The wheels of a tree-climbing robot have lightening holes in their outer face, and twigs and bark would lodge in them. A cover is needed that goes on with the wheel's own screws.

- Seat: a flat boss on the wheel's axis, 58 mm across, standing 4 mm proud of the rim, with a 20 mm bore.
- Four M5 button-head screws on a 46 mm circle pass through cover and boss into the axle.
- Holes to cover: twelve of 9.5 mm, centred 35 mm from the axis, and four of 13 mm, centred 19.5 mm from it.
- The tyre's side begins 48.5 mm from the axis and must stay free to flex.
- It carries no load but the screws' grip and the odd knock from a branch.
- Volume: 120 a year.

A flat disc is enough, laser cut from 1.5 mm 6061-T6 sheet with no fold or thread.

The outer holes reach 35 + 4.75 = 39.75 mm from the axis. At 92 mm across, the disc covers them with 6 mm to spare and still stops 2.5 mm short of the tyre. It stands 4 mm off the rim there: fine dust can get behind it, but twigs and strips of bark mostly can't.

The four screw holes are 5.5 mm on the 46 mm circle. They lie well inside the 58 mm boss, so the sheet is clamped flat and only its outer 17 mm is unsupported. A hard knock may bend that edge; the disc is then changed with the same four screws. The centre hole repeats the boss's 20 mm bore.

CAD program (OpenSCAD, mm):

```openscad
// Hub disc.

$fn = 96;

DISC_D = 92;
DISC_T = 1.5;
HUB_PCD = 46;
AXLE_D = 20;
CLEAR_5 = 5.5;  // M5 clearance hole

module bolt_circle(d) {
    for (k = [0:3])
        rotate(45 + 90 * k)
            translate([d / 2, 0])
                children();
}

linear_extrude(DISC_T)
    difference() {
        circle(d = DISC_D, $fn = 180);
        circle(d = AXLE_D);
        bolt_circle(HUB_PCD)
            circle(d = CLEAR_5);
    }
```
